Datum: the servo's flange face, lengths outward.
- Drives a belt reduction from the motor shaft; the belt advances 100 mm per turn.
- Shaft: 19 diameter up to 55, starting from a 24 mm shoulder at 4. Its 6 x 6 x 16 key is centred at 15 and stands 2.5 proud.
- Belt: AT5, 40 wide, centred at 47.5.
- A bought clamping ring, 25 bore, occupies 5 to 20. A guide ring, 25 bore and 38 outside, follows from 20 to 26.
- An end cap with an 18.9 pilot, 13 long, enters from the outer end at 69 and guides the belt's other edge.
- Peak torque 9.55 N·m in both directions, up to 3,000 rpm; play on reversal is not acceptable.
- Made 300 times a year, for a dry box.

A 100 mm advance at 5 mm pitch means 20 teeth, only 30.6 mm over the tips. Round a 19 mm bore that leaves 4.5 mm under the tooth floor. A normal 2.8 mm keyway would cut this to under 2 mm, so the key must not run under the teeth.

I put it in the hub instead. The hub is 25 mm in diameter and 22 mm long, with a slot 6 mm wide cut across it for 20 mm. The key lies in one side of the slot. The slot also lets the clamping ring close the hub on the shaft, which takes out the play; the key is there if the clamp slips.

The pulley is cut from 6061-T6 toothed bar, bored through at 19 mm, its hub turned, then slotted and anodised. The toothed part is 43 mm wide, for 3 mm of belt play. Beyond the shaft's end the same bore takes the cap's pilot.

The model, in FreeCAD:

```python
"""Motor pulley. z = 0 is the hub's end, on the shaft's shoulder 4 mm out from the servo's flange face; z runs outward. The clamp ring closes its slotted hub on the shaft. The key lies in that slot, so the wall under the teeth is whole."""

import FreeCAD as App
import Part
from FreeCAD import Vector
from math import pi, radians, tan

LEAD_IN = 0.5
SLIP = 0.02  # off a shaft that is pushed in by hand
KEY = 6
WIDTH = 110
SIDE = WIDTH / 2
BELT_PITCH = 5
CORD = 0.61
GROOVE_FLOOR, GROOVE_DEPTH, GROOVE_FLANK = 2.7, 1.25, 25
MOTOR_TEETH = 20
SHORT_BELT_W = 40
SHORT_PULLEY_W = SHORT_BELT_W + 3
WHEEL_Z = 81
MOTOR_SHAFT_D = 19
MOTOR_SHOULDER = (24, 4)
PINION_Z = WHEEL_Z - SIDE
PINION_HUB, PINION_HUB_L, PINION_SLOT = 25, PINION_Z - MOTOR_SHOULDER[1], 20


def mirrored(half):
    """A closed outline from its right half."""
    return half + [(-u, v) for u, v in reversed(half)]


def outline(points):
    return Part.Face(Part.makePolygon(points + points[:1]))


def pulley_tips(teeth):
    return teeth * BELT_PITCH / pi - 2 * CORD


def toothed(teeth):
    """Section of AT5 pulley bar, with a tooth on +x."""
    floor, tall = pulley_tips(teeth) / 2 - GROOVE_DEPTH, GROOVE_DEPTH + 0.2
    half = [(GROOVE_FLOOR / 2, 0), (GROOVE_FLOOR / 2 + tall * tan(radians(GROOVE_FLANK)), tall)]
    groove = outline([Vector(floor + v, u, 0) for u, v in mirrored(half)])
    section = Part.Face(Part.Wire(Part.makeCircle(pulley_tips(teeth) / 2)))
    # the circle's seam goes into a groove, so that each tip is one arc
    section.rotate(Vector(0, 0, 0), Vector(0, 0, 1), 180 / teeth)
    for i in range(teeth):
        angle = (i + 0.5) * 360 / teeth
        section = section.cut(groove.rotated(Vector(0, 0, 0), Vector(0, 0, 1), angle))
    return section.Faces[0]


length = PINION_HUB_L + SHORT_PULLEY_W
bore_r = MOTOR_SHAFT_D / 2

pulley = Part.makeCylinder((PINION_HUB - SLIP) / 2, PINION_HUB_L)
teeth = toothed(MOTOR_TEETH).extrude(Vector(0, 0, SHORT_PULLEY_W))
teeth.translate(Vector(0, 0, PINION_HUB_L))
pulley = pulley.fuse(teeth).removeSplitter()

# The shaft's seat, with a lead-in at each end
pulley = pulley.cut(Part.makeCylinder(bore_r, length))
pulley = pulley.cut(Part.makeCone(bore_r + LEAD_IN, bore_r, LEAD_IN))
pulley = pulley.cut(Part.makeCone(bore_r, bore_r + LEAD_IN, LEAD_IN, Vector(0, 0, length - LEAD_IN)))

pulley = pulley.cut(Part.makeBox(2 * PINION_HUB, KEY, PINION_SLOT, Vector(-PINION_HUB, -KEY / 2, 0)))

result = pulley
Part.show(result)
```
